- Job: guides and carries two sliding glass doors along the bottom of a terrarium's front opening.
- Datum: y = 0 at the tank's front face, z = 0 at the sill.
- It lies between side panes 492 mm apart, on a glass edge from y = 0 to 4 at z = 0. Behind that is an aluminium ledge, 1 mm lower, from y = 4 to 26.
- Doors: 269 mm wide, 4 mm thick, 5.9 N each. Outer door at y = 1.6 to 5.6, inner at 7.6 to 11.6, lower edges at z = 2.5.
- A door can be lifted 6.5 mm, and must then swing out forwards over this part.
- Loads: a 100 N hand pressing down anywhere, or pushing inwards halfway up a door, which brings about 50 N against a lip.
- Bedding grit, mist, 20 to 40 °C. The glass hardly grows; this part must not strain it.
- 1,000 a year; no money for a die.

Without a die, this has to be a stock section: rigid PVC double track for 4 mm glass, sawn square. Two 4.8 mm grooves at 6 mm pitch put the doors where they belong, with 0.4 mm of play on each face.

The floor is 1.5 mm thick and carries a half-round runner of 1 mm radius in each groove. The glass rides on the runner at z = 2.5, and grit drops beside it. At 7 mm overall, the lips cover the door by 4.5 mm, so a door lifted 6.5 mm clears them by 2 mm.

A hand spread over 40 mm of one 1.2 mm lip presses at 100 / 48 = 2 MPa, and the sill below takes the bending. A push on a door bends the lip behind it, which stands 5.5 mm above the floor. If only 100 mm of lip took the 50 N, the stress would be 50 × 5.5 / (100 × 1.2² / 6) = 11 MPa, and rigid PVC yields at about 45.

The length is 491 mm, leaving 0.5 mm at each end for about 0.3 mm of growth. Foam tape 1 mm thick fills the step to the ledge and gives in shear, while the track slips on the glass edge.

CAD program (CadQuery, mm):

```python
"""Lower track. Here y = 0 is the middle of its width, 6.6 mm behind the tank's front face."""

import cadquery as cq

GLASS = 4
TANK_W = 500
INSIDE_W = TANK_W - 2 * GLASS
GROOVE, WALL, WEB, EDGE_R = 4.8, 1.2, 1.5, 0.4
LOWER_H = 7
RUNNER_R = 1  # half-round bead that a door rides on
CUT_PLAY = 0.5  # at each end of a sawn length that goes between two faces
LANE = GROOVE + WALL
TRACK_W = 2 * LANE + WALL
TRACK_L = INSIDE_W - 2 * CUT_PLAY
ON_EDGE = (True, False, True)
height = LOWER_H
length = TRACK_L

grooves = [(-LANE / 2, WEB), (LANE / 2, WEB)]
channels = (
    cq.Workplane("YZ")
    .pushPoints(grooves)
    .box(GROOVE, height, length, centered=ON_EDGE)
)
runners = (
    cq.Workplane("YZ")
    .pushPoints(grooves)
    .circle(RUNNER_R)
    .extrude(length / 2, both=True)
)

result = (
    cq.Workplane("YZ")
    .box(TRACK_W, height, length, centered=ON_EDGE)
    .cut(channels)
    .edges("|X and (not <Z)")
    .fillet(EDGE_R)
    .union(runners)
)
```
